Carts are coupled to a driverless tractor by a drawbar eye that slides between two level jaws, 50 mm apart, and is held by a 25 mm upright pin. This is one jaw; the same piece serves above and below, so 120 are made a year. From the pin's axis, a 15 mm mounting plate has its near face 44 mm ahead, with a window 120.4 wide into which the jaw is welded. The eye is 100 mm across, arrives by hand a few millimetres high or low, and must be led in. A bent strip between the jaws, 52 mm in radius about the pin, stops the eye ahead. The train pulls each jaw backward with 1,200 N, and the drawbar rests on the lower one with 500 N. A safety strip, whose face lies 52 mm behind the axis, must meet a leg 20 mm before the jaws do, which limits their reach behind the axis to 32 mm.

Guiding the eye sets the thickness, not the pull. The inner face is cut back at 30° toward the mouth and falls by 10 mm, so a pair of jaws opens from 50 to 70 mm. From 15 mm plate that leaves a 5 mm lip, and the slope ends just before the pin's hole.

Strength is ample. The 500 N, even at the slope's edge 59 mm from the plate, bends the 120 mm wide root with 29 Nm, or 7 MPa. The pin bears on its 26 mm hole with 3 MPa.

A tenon 120 wide and 14 long enters the plate's window, and 8 mm shoulders stop it at the face, so the jaw is located before welding. From there it flares to 168 mm at the mouth, 32 mm behind the pin, with 15 mm corners.

I cut it by laser from S355, mill the slope, and tumble it, since hands work here.

CAD program (CadQuery, mm):

```python
"""Hitch jaw."""

import math
import cadquery as cq

hitch_plate = (260, 120, 15)
jaw_wide = 120
hitch_pin_d = 25
jaw_tenon, jaw_shoulder = 14, 8  # the jaws stand in a window of the plate
throat_radius = 52
throat_thick = 6
jaw_nose, jaw_ramp = (84, 32, 15), (10, 30)  # half width, reach behind the pin and corner radius; rise and angle of the lead-in
jaw_thick = hitch_plate[2]


def mirrored(corners):
    """The right half of an outline, completed by its left half."""
    return corners + [(-x, y) for x, y in corners[::-1]]


half, root = jaw_wide / 2, -throat_radius - throat_thick

jaw_ramp_plane = cq.Plane(
    origin=(0, jaw_nose[1], jaw_thick - jaw_ramp[0]),
    xDir=(1, 0, 0),
    normal=(0, math.sin(math.radians(jaw_ramp[1])), math.cos(math.radians(jaw_ramp[1]))),
)
ramp_cut = cq.Workplane(jaw_ramp_plane).rect(2 * jaw_wide, 2 * jaw_wide).extrude(jaw_thick)

jaw = (
    cq.Workplane("XY")
    .polyline(mirrored([(half, root), (half, root + jaw_tenon), (half + jaw_shoulder, root + jaw_tenon), jaw_nose[:2]]))
    .close()
    .extrude(jaw_thick)
    .edges("|Z")
    .edges(">Y")
    .fillet(jaw_nose[2])
    .faces("<Z")
    .workplane(origin=(0, 0, 0))
    .hole(hitch_pin_d + 1)
    .cut(ramp_cut)
)

result = jaw
```
